An electrician sets a relay's trip current with a screwdriver on this dial, which turns a potentiometer deep inside the housing. About 4,000 are needed a year.

Datum: shaft axis on the lid's outer face, z outward; angles from the scale's middle mark.

- Shaft: 6 mm with a flat 1.5 mm from the axis, on the side away from the middle mark. Its end is at z = −12.4 and the flat is 12 mm long.
- Openings on the way: Ø10 in the lid (z = 0 to −2) and Ø10 in a deck (z = −11 to −14).
- Stops: the lid has a window of 7 mm radius round the hole, with edges at ±120°. The dial must turn ±105°, and must stop there and not on the potentiometer.
- Scale marks start 8.5 mm from the axis and must stay visible.
- A clear cover closes at z = 3.
- The setting must be readable, with no play on the shaft.

Shaft and scale are far apart, so the dial is a thin disc on a long hollow shank. The disc is 16 mm across, just inside the marks. It stands from z = 0.3 to 2.5, clear of lid and cover.

The shank, 9.2 mm across, passes both 10 mm openings and ends at z = −17, where it overlaps the flatted shaft by 4.6 mm. Its D-shaped bore is 5.94 mm for a 6 mm shaft, and a small rib on the flat crushes as the dial is pressed on. Both take out play without a screw. Above the shaft the bore is cored out to keep the walls even.

Under the disc a 30° lug of 6.6 mm radius runs in the lid's window. With edges at ±120° it stops the dial at ±105°, so a heavy hand loads the lid and not the potentiometer.

A cross slot takes the screwdriver, and a sunk triangle points to the scale. Flame-retardant polycarbonate is tough enough for the press fit and moulds in one shot.

The part in FreeCAD (millimetres):

```python
"""Dial. The shaft's axis is x = y = 0, but the lid's outer face is at z = 91, not 0.

z points outward, and the scale's middle mark lies toward -y.
"""

import math

import FreeCAD as App
import Part
from FreeCAD import Vector

DRAFT, GUIDE_DRAFT = 1, 0.5
LID_UNDER = 89
LID_TOP = 91
DIAL_LUG = 15
FLAP_UNDER = 94


def narrowing(z0, z1, draft):
    """How far a drafted side moves in between z0 and z1."""
    return abs(z1 - z0) * math.tan(math.radians(draft))


def pocket(w, h, z0, z1, draft=DRAFT):
    """A rectangular cutter from z0 down to z1, narrowing by the draft."""
    x, y = w / 2, h / 2
    inset = narrowing(z0, z1, draft)
    # a wedge narrows along y, so turn its y to -z
    solid = Part.makeWedge(-x, 0, -y, -y + inset, -x + inset,
                           x, z0 - z1, y, y - inset, x - inset)
    solid.rotate(Vector(0, 0, 0), Vector(1, 0, 0), -90)
    solid.translate(Vector(0, 0, z0))
    return solid


def post(d, z0, z1, at=(0, 0), draft=DRAFT):
    """A round post from z0 to z1, narrowing by the draft."""
    base = Vector(at[0], at[1], z0)
    axis = Vector(0, 0, 1 if z1 > z0 else -1)
    height = abs(z1 - z0)
    if draft:
        return Part.makeCone(d / 2, d / 2 - narrowing(z0, z1, draft), height, base, axis)
    return Part.makeCylinder(d / 2, height, base, axis)


def outline(points, z0, z1):
    """A polygon, anticlockwise, extruded from z0 up to z1."""
    corners = [Vector(x, y, z0) for x, y in points]
    face = Part.Face(Part.makePolygon(corners + corners[:1]))
    return face.extrude(Vector(0, 0, z1 - z0))


def sector(r, half, z0, z1):
    """Spans the angle to each side of -y."""
    a = math.radians(half)
    centre = Vector(0, 0, z0)
    start = Vector(-r * math.sin(a), -r * math.cos(a), z0)
    end = Vector(r * math.sin(a), -r * math.cos(a), z0)
    wire = Part.Wire([
        Part.Arc(start, Vector(0, -r, z0), end).toShape(),
        Part.LineSegment(end, centre).toShape(),
        Part.LineSegment(centre, start).toShape(),
    ])
    return Part.Face(wire).extrude(Vector(0, 0, z1 - z0))


def d_shaft(d, z0, z1, draft=DRAFT):
    """The potentiometer's 6 mm shaft with its flat."""
    flat = d / 2 - 1.5
    x = -d / 2
    beyond = Part.Face(Part.makePolygon([
        Vector(x, flat, z0),
        Vector(x, d, z0),
        Vector(x, d, z1),
        Vector(x, flat - narrowing(z0, z1, draft), z1),
        Vector(x, flat, z0),
    ])).extrude(Vector(d, 0, 0))
    return post(d, z0, z1, draft=draft).cut(beyond)


under, top = LID_TOP + 0.3, FLAP_UNDER - 0.5

part = post(16, under, top).multiFuse([
    post(9.2, under, 74, draft=GUIDE_DRAFT),
    sector(6.6, DIAL_LUG, LID_UNDER, under),
]).removeSplitter()
part = part.cut(d_shaft(5.94, 74, 79, draft=0))
part = part.cut(d_shaft(5.4, 79, under - 0.5))
part = part.fuse(post(1, 79, 74.5, (0, 1.8), draft=0))  # crush rib on the flat

slot = pocket(1.1, 7, top, top - 1.2)
part = part.cut(slot)
part = part.cut(slot.rotated(Vector(0, 0, 0), Vector(0, 0, 1), 90))
part = part.cut(outline([(0, -7.3), (1.6, -4.5), (-1.6, -4.5)], top - 0.5, top))

result = part.removeSplitter()
Part.show(result)
```
